Design the stop that keeps a connector's turning sleeve on its body. Springs push it rearwards, and the sleeve's rear lip holds it.

Distances run forward from the sleeve's rear end:

- Lip from 0 to 0.6, bore 12.12 mm, with a lead-in
- Groove from 0.6 to 1.3, 12.7 mm across
- The stop goes in from the rear through the lip, past an 8.3 mm barrel that it must not touch afterwards
- A spring, 11.9 mm outside and 8.5 inside, bears on its front face with 10 to 33 N. A hard pull flattens the spring and brings 445 N
- The lip is a zinc casting and cannot be formed
- It need not come out again
- 500,000 a year

Since the lip cannot move, the washer must. It is a split ring of hard 301 stainless strip, blanked to 12.8 mm outside, 1 mm wide and 0.6 thick.

Closing it to 12.1 shortens its outside by π × 0.7 = 2.2 mm. The 2.7 mm split leaves 0.5, so the ends never meet. The closing strain is estimated at 0.67 %, just inside what the strip springs back from, so the width should not grow. In the groove it opens, presses on the floor and catches 0.29 mm a side behind the lip.

Seated, its 10.7 mm bore stays well clear of the barrel and gives the spring 0.6 mm to bear on.

At 445 N the ring dishes, at first on a lever of 0.55 mm. The split doubles the bending opposite it: 2 × 445 × 0.55 / 2π / (1 × 0.6² / 6) = 1300 MPa, about its yield. As the ring tilts, though, it comes to bear on the lip's edge and the spring's rim, which are only (12.12 − 11.9) / 2 = 0.11 mm apart, so the lever shortens and the stress stays below that. The strip should not get thinner. The split's corners are rounded by 0.3 mm.

The model, in FreeCAD:

```python
"""Rear washer. A split ring: it closes to pass the sleeve's lip and springs out into the groove."""

import FreeCAD as App
import Part
from FreeCAD import Vector

GROOVE_D = 12.7
REAR_WASHER_D = GROOVE_D + 0.1  # free; it presses on the groove's floor
REAR_WASHER_W, REAR_WASHER_T, SPLIT_W, SPLIT_R = 1, 0.6, 2.7, 0.3

split = Part.makeBox(
    REAR_WASHER_D, SPLIT_W, REAR_WASHER_T, Vector(0, -SPLIT_W / 2, 0)
)

outer = Part.makeCylinder(REAR_WASHER_D / 2, REAR_WASHER_T)
inner = Part.makeCylinder(REAR_WASHER_D / 2 - REAR_WASHER_W, REAR_WASHER_T)
washer = outer.cut(inner).cut(split)

corners = [e for e in washer.Edges if e.BoundBox.ZLength > REAR_WASHER_T / 2]
washer = washer.makeFillet(SPLIT_R, corners)

result = washer
Part.show(result)
```
